Each of a bait boat's two propeller shafts, 4 mm thick, passes from the dry hull into the lake through this part, which also stores its grease. Distances run aft from the bottom of the motor mount's socket, 10.1 mm wide and 5 mm deep, where the part begins. A lip seal, 8 mm across and 2 mm long, is pressed in at that end. The other end takes a plain bush, 8 mm across and 8 mm long, with a flange 10 mm across and 1 mm thick. The part is glued into a 10.2 mm hole of the hull from 203 to 207 mm, and the glue keeps the lake out; the ribs before it leave 13 mm. The turning propeller washer starts at 220.5 mm. With two in a boat, 8,000 are needed a year.

A straight, stiff tube that lake water does not attack is wanted, with true seats at both ends. Drawn aluminium tube, 10 mm outside and 7 mm inside, is nearly finished as bought. It is sawn to length, bored at each end on a lathe and anodised.

The length is 219 mm. With the bush's flange it ends at 220 mm, half a millimetre short of the turning washer.

Both seats are 8 mm in diameter, which leaves a 1 mm wall. The forward one is 2 mm deep, so the seal sits flush against a shoulder. The after one is 8.5 mm deep: the bush stops on its flange and not on the bottom. Between them, 1.5 mm round the shaft holds about 5.4 cm³ of grease. Chamfers of 0.3 mm lead in the pressed parts.

The model, in build123d:

```python
"""Stern tube. It is packed with grease between seal and bush."""

from build123d import *

TUBE_L = 219
TUBE_D = 10
TUBE_BORE = 7
SEAT_D = 8
SEAL_L = 2
BUSH_L = 8


def turned(*points):
    """A section (r, z) revolved about z."""
    return Solid.revolve(Face(Wire.make_polygon([(r, 0, z) for r, z in points])), 360, Axis.Z)


TUBE_CHAMFER, TUBE_SEATS = 0.3, (SEAL_L, BUSH_L + 0.5)

r, seat, c = TUBE_D / 2, SEAT_D / 2, TUBE_CHAMFER
forward, aft = ([(TUBE_BORE / 2, depth), (seat, depth), (seat, c), (seat + c, 0), (r - c, 0), (r, c)] for depth in TUBE_SEATS)
with BuildPart() as tube:
    add(turned(*forward, *((x, TUBE_L - z) for x, z in reversed(aft))))

result = tube.part
```
